This cover closes the battery bay in the underside of a solar flood light, and the owner opens it to change the pack. We need 50,000 a year, for outdoor use in rain and sun.

Datum: centre of the cover's recess, at the body's outer face.
- Recess: 198.6 x 65.6 mm, corners R5.3, 3.4 mm deep. The bay opens in its floor, 150 x 40 mm.
- Threads: ten M2 brass inserts flush with the recess floor, 4 mm deep with 1.5 mm of room below, at x ±31 and ±94 with y ±28, and at x ±94 with y 0.
- Seal: a sponge frame 2 mm thick, 158 x 48 mm outside and 151 x 41 mm inside, to be squeezed to 1.4 mm.
- The pack, 185 g, rests on the cover under light foam pressure.
- A finger hollow of 16 mm radius round (0, -44.5) must stay open.

Nothing may stand proud of the body.

The seal needs an even, fixed squeeze, so the cover has to stop hard on the recess floor. I mould it in PC-ABS, 198 x 65 x 3.4 mm, which fills the recess flush with about 0.3 mm of play all round.

A rebate 1.4 mm deep on the inner face holds the 2 mm sponge. The land outside it is the stop, so the squeeze is 30% however hard the owner tightens the screws. All ten screws pass through that land, outside the seal, and their holes need no sealing.

Each M2 head, 1.6 mm high, sits in a counterbore 1.9 mm deep and stays below the surface. That leaves 1.5 mm of plastic under the head, and an M2 x 6 screw then reaches 4.5 mm down, through the full insert.

The front edge is cut back at 16.8 mm radius to clear the finger hollow. The sides lean 1.5 degrees for the mould.

The part in FreeCAD (millimetres):

```python
"""Battery cover. Origin on its outer face."""

import math

import FreeCAD as App
import Part
from FreeCAD import Vector

DRAFT = 1.5
CLEAR_D = 2.5
COVER_T = 2
GASKET_GAP = 1.4
SCALLOP_R = 16
SCALLOP_Y = 0.5
BAY_Y = 45
BAY_W = 150
BAY_D = 40
LID_W, LID_D, LID_R, LID_T, LID_SEAL = 198, 65, 5, COVER_T + GASKET_GAP, 4
LID_SCREWS = [(x, y) for x in (-94, -31, 31, 94) for y in (-28, 28)] + [(-94, 0), (94, 0)]
SINK_D = 4.8
SINK_H = 1.9


def rounded_rect(w, d, r, z):
    x, y = w / 2, d / 2
    cx, cy = x - r, y - r
    up = Vector(0, 0, 1)
    return Part.Wire([
        Part.makeLine(Vector(-cx, -y, z), Vector(cx, -y, z)),
        Part.makeCircle(r, Vector(cx, -cy, z), up, 270, 360),
        Part.makeLine(Vector(x, -cy, z), Vector(x, cy, z)),
        Part.makeCircle(r, Vector(cx, cy, z), up, 0, 90),
        Part.makeLine(Vector(cx, y, z), Vector(-cx, y, z)),
        Part.makeCircle(r, Vector(-cx, cy, z), up, 90, 180),
        Part.makeLine(Vector(-x, cy, z), Vector(-x, -cy, z)),
        Part.makeCircle(r, Vector(-cx, -cy, z), up, 180, 270),
    ])


def drafted_block(w, d, r, h):
    """Block from LID_T down by h, narrowing downwards."""
    inset = h * math.tan(math.radians(DRAFT))
    bottom = rounded_rect(w - 2 * inset, d - 2 * inset, r - inset, LID_T - h)
    top = rounded_rect(w, d, r, LID_T)
    return Part.makeLoft([bottom, top], True, True)


recess = drafted_block(
    BAY_W + 2 * LID_SEAL + 0.6, BAY_D + 2 * LID_SEAL + 0.6, LID_SEAL + 2.3, GASKET_GAP
)
scallop = Part.makeCone(
    SCALLOP_R + 0.8, SCALLOP_R + 0.7, LID_T, Vector(0, SCALLOP_Y - BAY_Y, 0)
)

cover = drafted_block(LID_W, LID_D, LID_R, LID_T).cut(recess).cut(scallop)
for x, y in LID_SCREWS:
    cover = cover.cut(Part.makeCylinder(SINK_D / 2, SINK_H, Vector(x, y, 0)))
    cover = cover.cut(Part.makeCylinder(CLEAR_D / 2, LID_T + 2, Vector(x, y, -1)))

result = cover
Part.show(result)
```
